This is the fixed core of a fire nozzle: it passes 80 L/s, and a sleeve slides on it to change the spray. 40 a year. Distances run downstream from its inlet end.

- Inlet: a male 3 inch NH thread, 92 mm across, reaches in 26 mm and presses on a 2.5 mm gasket. It must not work loose. Water bore 76.2 mm.
- Sleeve: bore 98 mm, covers 118 to 281, draws back 25. It must not turn: its 5.5 mm pin, at 166 and in line with the actuator, reaches to 45.5 from the axis. Grit must stay out.
- Actuator: foot 50 from the axis, two M4 screws 28 apart at 46.
- Outlet: an orifice with female M90 × 2 thread, from 384 to 400, and an 85.2 mm socket beyond. It clamps an 85 mm disc on the body's end at 416, and pulls with 6.8 kN.
- Air must flow round the body from 265 on, inside a 108 mm tube.

12 bar, 16 on test.

Nearly every surface is round, so it is turned from 6061 bar in one piece, 416 mm long, and anodised against wear and water. One piece leaves no joint between inlet and orifice.

The coupling end is 106 mm across for 88 mm, so the drawn-back sleeve still clears it by 5 mm. A 6 mm radial hole there takes a locking screw. A flat 50 mm off the axis seats the actuator.

The slide is 97.4 mm. Two grooves, at 130.6 and 226, hold plastic guide strips, so the sleeve's bore never rubs on the body. The strips are split and let grit by, so an O-ring lies outside each of them, in grooves at 122 and 236. A single ring between the strips would stop grit from passing right through, but would leave both strips open to it, and from behind the slot and its pin too. The sleeve covers 118 to 256 at every point of its stroke, and so both rings. A 6 mm slot, 33 mm long, guides the pin through its 25 mm stroke.

From 244 on the body thins to a 90 mm pipe, which leaves 9 mm all round for air. It ends in the thread and an 85 mm spigot with an O-ring. Under that ring the wall is thinnest, 2.4 mm: 1.6 × 76.2 / 4.8 = 25 MPa on test.

The part in build123d (millimetres):

```python
"""Nozzle body. z runs downstream, and the inlet end lies at z = 274; the actuator sits on the +x side. The sleeve rides on two guide rings, with an O-ring outside each, and a slot keeps it from turning. A pipe leads the water on, with air flowing round it."""

from build123d import *

PITCH = {3: 0.5, 4: 0.7, 5: 0.8, 6: 1, 8: 1.25, 10: 1.5, 12: 1.75, 16: 2}
SIDES = (-1, 1)  # left, right
SPIGOT_GROOVE = (90, 3.3)
NH = 92
NOZZLE_BORE = 76.2
RING_D, NOZZLE_D, COUPLING, SLIDE = (268, 300), (274, 362, 518), 106, 98
SPIDER = 85
SPIDER_D = 690
JET_PIPE, JET_PITCH, JET_THREAD_D, JET_GROOVE, JET_SEAL_D = 90, 2, (658, 676), 81, 684  # the body's outlet end, M90 x 2
NOZZLE_GASKET, NOZZLE_LOCK_D = 2.5, 288
STROKE = 25
SLIDE_PLAY, GUIDE_RING, GUIDE_RINGS_D, GUIDE_SCREW_D, GUIDE_SLOT = 0.6, (95, 10), (404.6, 500), 440, (6, 45)  # slot: width and floor
SLEEVE_SEALS_D = (396, 510)  # O-rings outside the guide rings keep grit from these and from the slot
ACTUATOR_SEAT = 50
ACTUATOR_SCREWS = (28, 320)
ACTUATOR_FOOT = 7
HIGH = (Align.CENTER, Align.CENTER, Align.MAX)
CUT = Mode.SUBTRACT
UP = (0, 0, 1)
FORE = (-1, 0, 0)
AFT = (1, 0, 0)
RIGHT = (0, 1, 0)


def at(point, z=UP, x=None):
    """A place whose z axis points along z."""
    return Plane(point, x or (RIGHT if abs(z[0]) > 0.5 else AFT), z).location


def outline(points, plane=Plane.XY):
    """A sketch of one polygon, facing along the plane's normal."""
    turn = sum(a[0] * b[1] - a[1] * b[0] for a, b in zip(points, [*points[1:], points[0]]))
    with BuildSketch(plane) as sketch:
        Polygon(*(points if turn > 0 else points[::-1]), align=None)
    return sketch.sketch


def section(*points):
    """Half section of a turned piece from (diameter, z) corners; a third number chamfers that corner."""
    spots, cut = [Vector(p[0] / 2, p[1]) for p in points], []
    for k, (point, spot) in enumerate(zip(points, spots)):
        near = (spots[k - 1], spots[(k + 1) % len(spots)])
        cut += [spot + (other - spot).normalized() * point[2] for other in near] if len(point) > 2 else [spot]
    return outline([(p.X, p.Y) for p in cut], Plane.XZ)


def groove(d, root, z, width):
    """The four corners of a rectangular groove, for a section that runs upward."""
    return (d, z - width / 2), (root, z - width / 2), (root, z + width / 2), (d, z + width / 2)


def block(one, other, radius=0, axis=Axis.Z, mode=Mode.ADD):
    box = Solid.make_box(*(abs(b - a) for a, b in zip(one, other)), Plane(tuple(map(min, one, other))))
    add(box.fillet(radius, box.edges().filter_by(axis)) if radius else box, mode=mode)


def bore(d, depth, places):
    """Holes that start at each place and run down its z axis."""
    with Locations(*places):
        Cylinder(d / 2, depth, align=HIGH, mode=CUT)


def tapped(d, depth, places):
    """Blind tapped holes, drilled three pitches deeper than the thread."""
    bore(d, depth, places)
    bore(round(d - PITCH[d] + 0.01, 1), depth + 3 * PITCH[d], places)


GASKET_SEAT_D = RING_D[1] + 0.8 * NOZZLE_GASKET  # the coupling's gasket is squeezed against the body


def actuator_screws(up):
    return [at((ACTUATOR_SEAT + up, side * ACTUATOR_SCREWS[0] / 2, ACTUATOR_SCREWS[1]), AFT) for side in SIDES]


(start, step, end), (relief, spigot), slide = NOZZLE_D, JET_THREAD_D, SLIDE - SLIDE_PLAY
rear, front = (groove(slide, GUIDE_RING[0], d, GUIDE_RING[1] + 0.2) for d in GUIDE_RINGS_D)
rear_seal, front_seal = (groove(slide, SLIDE - 4, d, SPIGOT_GROOVE[1]) for d in SLEEVE_SEALS_D)
with BuildPart() as part:
    revolve(section((NH, start, 0.5), (COUPLING, start, 1), (COUPLING, step, 1), (slide, step), *rear_seal, *rear, *front, *front_seal, (slide, end, 1),
                    (JET_PIPE, end), *groove(JET_PIPE, JET_PIPE - 3, relief - JET_PITCH, 2 * JET_PITCH), (JET_PIPE, spigot, 1.5), (SPIDER, spigot),
                    *groove(SPIDER, JET_GROOVE, JET_SEAL_D, SPIGOT_GROOVE[1]), (SPIDER, SPIDER_D, 0.5), (NOZZLE_BORE, SPIDER_D),
                    (NOZZLE_BORE, GASKET_SEAT_D), (NH + 1, GASKET_SEAT_D), (NH + 1, RING_D[1] - 4), (NH, RING_D[1] - 4)), Axis.Z)
    block((ACTUATOR_SEAT, -COUPLING, ACTUATOR_SCREWS[1] - ACTUATOR_FOOT), (COUPLING, COUPLING, step), mode=CUT)
    with BuildSketch(Plane((GUIDE_SLOT[1], 0, GUIDE_SCREW_D - STROKE / 2), UP, AFT)):
        SlotCenterToCenter(STROKE + 2, GUIDE_SLOT[0])
    extrude(amount=10, mode=CUT)
    tapped(4, 8, actuator_screws(0))
    bore(6, (COUPLING - NH) / 2 + 1, [at((-COUPLING / 2, 0, NOZZLE_LOCK_D), FORE)])

result = part.part
```
